In a drone's spinning-disc atomiser, this part closes the lower end of the motor's housing and hands the liquid to the disc. Heights are measured down from the motor's foot.
- The housing ends at 0 in a ring, 51 to 58 mm across. A union nut with a 50.6 mm opening clamps the part against it from below. The nut's M58 x 2 thread runs down to its seat and leaves 55.8 mm inside.
- The motor has two M3 threads, 25 mm apart, and a 6 mm shaft at 12,000 rpm.
- An anti-drip valve with an M12 x 1 thread, 7 mm long, enters from the side at 20.
- The disc's open well is 53 mm wide. Its rim is at 31, and vanes begin at 45.
- Flow is up to 9 litres a minute of crop chemical, which must stay off the shaft and motor.
- 40,000 a year.

Crop chemicals and a round, cup-like form lead to a moulding in glass-filled polypropylene.

A plate, 55.4 mm across, carries the motor on its 3 mm middle and is trapped by its 4 mm rim between housing and nut. From it hangs a skirt, 50 mm across, that ends at 38. It therefore reaches 7 mm into the disc's well with almost 2 mm of air around it, and liquid running down inside lands in the well without touching a rubbing seal.

Round the shaft stands a second tube of the same length, bored from 6.8 to 7.6 mm. It keeps the incoming liquid off the shaft until both are below the motor.

The skirt's wall is only about 3.4 mm, too short for the valve's thread. A flat pad inside lengthens it to about 6 mm. That thread lies across the mould's draw, so it is drilled and tapped afterwards, which saves an unscrewing slide.

The model, in CadQuery:

```python
"""Atomiser head. z runs up the shaft, and the motor's foot is at z = -168."""

from math import radians, tan
import cadquery as cq

SIDES = (-1, 1)  # left, right
DRAFT = 1
STALK_END_D = 58
STALK_L = 168
HEAD_D = 50
HEAD_T = 4
HEAD_END = -206
VALVE_Z = -188


def head_moulding():
    """A plate for the motor, a skirt that leads the liquid into the disc's well, and a tube round the shaft."""
    top, under, r = -STALK_L, -STALK_L - HEAD_T, HEAD_D / 2
    head = (
        cq.Workplane("XZ")
        .polyline([
            (3.4, top), (STALK_END_D / 2 - 1.3, top), (STALK_END_D / 2 - 1.4, under), (r, under),
            (r - 0.4, HEAD_END), (r - 3.4, HEAD_END), (r - 3.8, under + 1),
            (6.2, under + 1), (5.8, HEAD_END), (3.8, HEAD_END),
        ])
        .close()
        .revolve(360, (0, 0, 0), (0, 1, 0))
    )

    # lengthens the valve's thread
    z0, z1 = VALVE_Z - 9, under + 2
    inset = (z1 - z0) * tan(radians(DRAFT))
    pad = (
        cq.Workplane("XY", origin=(4.2 - r, 0, z0))
        .rect(4 - 2 * inset, 17 - 2 * inset)
        .workplane(offset=z1 - z0)
        .rect(4, 17)
        .loft(ruled=True)
    )

    screw_holes = (
        cq.Workplane("XY", origin=(0, 0, under))
        .pushPoints([(0, k * 12.5) for k in SIDES])
        .circle(3.4 / 2)
        .extrude(HEAD_T)
    )
    return head.union(pad).cut(screw_holes)


def make_atomiser_head():
    valve_hole = cq.Workplane("YZ", origin=(-HEAD_D / 2, 0, VALVE_Z)).circle(12 / 2).extrude(9)
    return head_moulding().cut(valve_hole)


result = make_atomiser_head()
```
